Please design the lower deck of a six-armed drone's hub, 40 a year, for outdoor use. Origin at hub centre, x forward; places in mm, M3 unless noted; side walls, tub and battery trays take 2.9 mm tapping screws. On every arm (30°, then each 60°), along/across: hinge block M4 320 and 350/±15, arm joint at 362; side walls 313/±30.5, 263/±48.5, 208/±74; warm speed controller 171/±24; cable ties, holes 7 apart, 235/−26 and 235/−12.5; hand-parted plugs round 212/−22. Arms 90° and 270°: posts 197, 266, 301. Other arms: truss 197, 231, 266, 301; post 207/43 toward 90° or 270°; leg, three M4 on R6 round 333.5, first 79.7° off x, mirrored per quadrant. In x/y: tub 200 × 156, R14, screws ±106/±61; rail hangers ±121.2/±70, ±56, ±84; battery trays ±39/±236, ±256; posts 112/−10, 22/136 and opposite; antenna thread 6.3 at 72/−168; fuse ties 165.5, 180.5/±15. Upper deck 50 above; each rotor lifts 84 N at 809.

Every neighbour lies flat against one face or the other, so this is a single routed sheet. The two decks take an arm's moment as a couple: 84 × (809 − 320) / 50 = 820 N of pull in this one. Across the net width at the inner hinge screws, about 58 mm of 1.2 mm sheet, that is 12 MPa. 7075-T6 has plenty to spare, so metal can go where no screw needs it.

The outline is a six-pointed star with round bays of 105 mm radius. Its blunt points end at 361 mm, just behind the arm joints. A 28 × 36 mm window under each speed controller lets cooling air in, and a 35 × 28 mm one lets fingers reach the plugs. The tub's opening is 0.3 mm larger a side, so that a printed tub drops in. More windows round the tub and along the points save weight. Holes are 3.4 mm for M3 and the tapping screws and 4.5 mm for M4, which takes up the scatter of so many neighbours.

Sharp edges would cut the fingers that reach for the plugs and chafe the leads that lie on the sheet. So the outline, the windows and the ties' holes have their edges broken by 0.2 mm on both faces, before the sheet is anodised. The screws' holes are only deburred: their screws and neighbours cover them, and a wider mouth would take much of the slim posts' seats.

The model, in CadQuery:

```python
"""Lower plate."""

import math
import cadquery as cq

PLATE = 1.2
PLATE_BREAK = 0.2  # on both faces, for the leads that lie on the sheet and for the hand
CLEAR3 = 3.4
CLEAR4 = 4.5
ARM_ANGLES = (30, 90, 150, 210, 270, 330)
LEG_ANGLES, MAST_ANGLES = (30, 150, 210, 330), (90, 270)
STAR_R, STAR_CORNER, STAR_FLANK, BAY_APEX, BAY_R = 361, 10, 20, 184, 105
BAY_HALF = 30 + STAR_FLANK
WEB_SCREWS = ((313, 30.5), (263, 48.5), (208, 74))
SPACER_ROW = (197, 266, 301)
SPACER_CORNER = 231
SPACER_SIDE = (207, 43)
SMALL_WINDOW = ((275, 17), (289, 17), (303, 25), (293, 30))
MIDDLE_WINDOW = ((229, 28), (244, 20), (273, 36), (255, 42))
DIAMOND_WINDOW = ((196, 48), (212, 37), (236, 50), (215, 59))
END_WINDOW = ((183, 27), (203, 27), (204, 40), (183, 40))
FLOOR_WINDOWS = ((0, 106, 116, 40), (86, 106, 40, 40), (141, 0, 34, 84))  # middle and size, round the tub
COOLING_WINDOW, FLOOR_WINDOW_R = (28, 36), 6  # under each speed controller
WINDOW_R = 1.7
LID_SCREWS = ((112, -10), (22, 136))
LOOM_TIE_AT = 235
TIE_PITCH = 7
PHASE_LANES, TIP_LANES, PLUG_WINDOW = (-26, -20, -14.5), (-12.5, -8.5), (212.5, -22, 35, 28)  # the window's middle and size
HINGE_R = 362
BLOCK_SCREWS = tuple((x, y) for x in (-12, -42) for y in (-15, 15))
SMA_HOLE = 6.7
BELLY_AERIAL_AT = (72, -168)
LEG_TOP_R = 333.5
FOOT_AT = (310, 283)
SOCKET_SCREW_R = 6
LEG_HEADING = math.degrees(math.atan2(FOOT_AT[1] - LEG_TOP_R * math.sin(math.radians(LEG_ANGLES[0])),
                                      FOOT_AT[0] - LEG_TOP_R * math.cos(math.radians(LEG_ANGLES[0]))))
LEG_HEADINGS = (LEG_HEADING, 180 - LEG_HEADING, 180 + LEG_HEADING, -LEG_HEADING)
RAIL_Y = 70
HANGER_R = RAIL_Y / math.sin(math.radians(LEG_ANGLES[0]))
HANGER_SCREW = 14
HANGER_X = HANGER_R * math.cos(math.radians(LEG_ANGLES[0]))
PACK_R = 246
TRAY_SCREWS = tuple((x, y) for x in (-39, 39) for y in (-10, 10))
PACK_PLUG_PITCH = 14
FUSE = (14, 60, 18)
PLUG_X = 180
FUSE_TIES = (-15, 15)
LINK_X = PLUG_X - PACK_PLUG_PITCH / 2
TUB_TOP = (200, 156)
TUB_R = 14
TUB_PLAY = 0.3
TUB_SCREWS = tuple((x, y) for x in (-106, 106) for y in (-61, 61))  # beside the rail hangers, where the plate is stiff
ESC_R = 171
ESC_SCREW = 24
TIE = (2.5, 1)


def turned(point, angle):
    """A place in plan, turned about the centre."""
    x, y = point[:2]
    c, s = math.cos(math.radians(angle)), math.sin(math.radians(angle))
    return (x * c - y * s, x * s + y * c, *point[2:])


def flipped(points, side=-1):
    return [(x, side * y) for x, y in points]


def belted(*circles):
    """The outline drawn taut round circles (x, y, radius), against the clock. A negative radius is a hollow corner."""
    runs = []
    for (x, y, r), (u, v, s) in zip(circles, circles[1:] + circles[:1]):
        out = math.atan2(v - y, u - x) - math.acos((r - s) / math.hypot(u - x, v - y))
        nx, ny = math.cos(out), math.sin(out)
        runs.append(((x + nx * r, y + ny * r), (u + nx * s, v + ny * s)))
    outline = cq.Workplane("XY").moveTo(*runs[0][0])
    for (_, end), (after, _) in zip(runs, runs[1:] + runs[:1]):
        outline = outline.lineTo(*end).tangentArcPoint(after, relative=False)
    return outline.close()


def on_points(points, angles=ARM_ANGLES):
    return [turned(p, a) for a in angles for p in points]


def toward_mast(angle):
    """The side of a leg's star point that faces the arm at 90 or 270 degrees."""
    return 1 if angle in LEG_ANGLES[::2] else -1


BLOCK_HOLES = on_points([(HINGE_R + x, y) for x, y in BLOCK_SCREWS])
WEB_HOLES = on_points([*WEB_SCREWS, *flipped(WEB_SCREWS)])
BEAM_POSTS = sorted((*SPACER_ROW, SPACER_CORNER))
BEAM_HOLES = on_points([(r, 0) for r in BEAM_POSTS], LEG_ANGLES)
ROW_HOLES = on_points([(r, 0) for r in SPACER_ROW], MAST_ANGLES) + [turned(flipped([SPACER_SIDE], toward_mast(a))[0], a) for a in LEG_ANGLES]
LID_HOLES = on_points(LID_SCREWS, (0, 180))
DECK_HOLES = BEAM_HOLES + ROW_HOLES
TIE_HOLES = (on_points([(LOOM_TIE_AT, lanes[0] + s * TIE_PITCH / 2) for lanes in (PHASE_LANES, TIP_LANES) for s in (1, -1)])
             + [(LINK_X + s * (FUSE[0] + TIE[1]) / 2, y) for y in FUSE_TIES for s in (1, -1)])
LEG_SCREWS = on_points([(SOCKET_SCREW_R, 0)], (0, 120, 240))
LEG_HOLES = [tuple(t + q for t, q in zip(turned((LEG_TOP_R, 0), a), turned(p, h))) for a, h in zip(LEG_ANGLES, LEG_HEADINGS) for p in LEG_SCREWS]
HANGERS = [(x, y) for y in (RAIL_Y, -RAIL_Y) for x in (HANGER_X, -HANGER_X)]
HANGER_HOLES = [(x, y + s * HANGER_SCREW) for x, y in HANGERS for s in (-1, 1)]
TRAY_HOLES = [(x, s * PACK_R + y) for s in (1, -1) for x, y in TRAY_SCREWS]
ESC_HOLES = on_points([(ESC_R, -ESC_SCREW), (ESC_R, ESC_SCREW)])
LOWER_DRILLS = {CLEAR3: WEB_HOLES + DECK_HOLES + LID_HOLES + HANGERS + HANGER_HOLES + TRAY_HOLES + ESC_HOLES + list(TUB_SCREWS),
                CLEAR4: BLOCK_HOLES + LEG_HOLES, SMA_HOLE: [BELLY_AERIAL_AT]}


def star():
    """Six blunt points with round bays between them."""
    flank = math.radians(STAR_FLANK)
    apex_x, apex_y = turned((BAY_APEX, 0), 30)
    x = STAR_R - STAR_CORNER
    y = apex_y - (x - apex_x) * math.tan(flank) - STAR_CORNER / math.cos(flank)
    bay = (*turned((BAY_APEX + BAY_R / math.sin(math.radians(BAY_HALF)), 0), 30), -BAY_R)
    return belted(*on_points([(x, -y, STAR_CORNER), (x, y, STAR_CORNER), bay]))


def window(shape, angle, side):
    points = [turned(p, angle) for p in flipped(shape, side)]
    return cq.Workplane("XY").polyline(points).close().extrude(PLATE).edges("|Z").fillet(WINDOW_R)


def rounded_rects(places, width, height, radius=FLOOR_WINDOW_R):
    return cq.Workplane("XY").pushPoints(places).rect(width, height).extrude(PLATE).edges("|Z").fillet(radius)


def on_arms(x, y):
    """Places that turn with the arms."""
    return [cq.Location((0, 0, 0), (0, 0, 1), a) * cq.Location((x, y, 0)) for a in ARM_ANGLES]


cut_outs = [window(SMALL_WINDOW, a, s) for a in ARM_ANGLES for s in (1, -1)]
cut_outs += [window(MIDDLE_WINDOW, a, 1) for a in LEG_ANGLES]
cut_outs += [window(DIAMOND_WINDOW, a, 1) for a in ARM_ANGLES if a in MAST_ANGLES or toward_mast(a) < 0]
cut_outs += [window(END_WINDOW, a, s) for a in (0, 180) for s in (1, -1)]
cut_outs.append(rounded_rects([(0, 0)], TUB_TOP[0] + 2 * TUB_PLAY, TUB_TOP[1] + 2 * TUB_PLAY, TUB_R + TUB_PLAY))
for x, y, *size in FLOOR_WINDOWS:
    cut_outs.append(rounded_rects(sorted({(a * x, b * y) for a in (1, -1) for b in (1, -1)}), *size))
cut_outs.append(rounded_rects(on_arms(ESC_R, 0), *COOLING_WINDOW))
cut_outs.append(rounded_rects(on_arms(*PLUG_WINDOW[:2]), *PLUG_WINDOW[2:]))

plate = star().extrude(PLATE)
for cut_out in cut_outs:
    plate = plate.cut(cut_out)
plate = plate.faces(">Z").workplane(origin=(0, 0, 0)).pushPoints(TIE_HOLES).hole(CLEAR3)
plate = plate.faces("<Z or >Z").edges().chamfer(PLATE_BREAK)
for d, places in LOWER_DRILLS.items():  # drilled after the break, so that the posts keep their whole seats
    plate = plate.faces(">Z").workplane(origin=(0, 0, 0)).pushPoints(places).hole(d)

result = plate
```
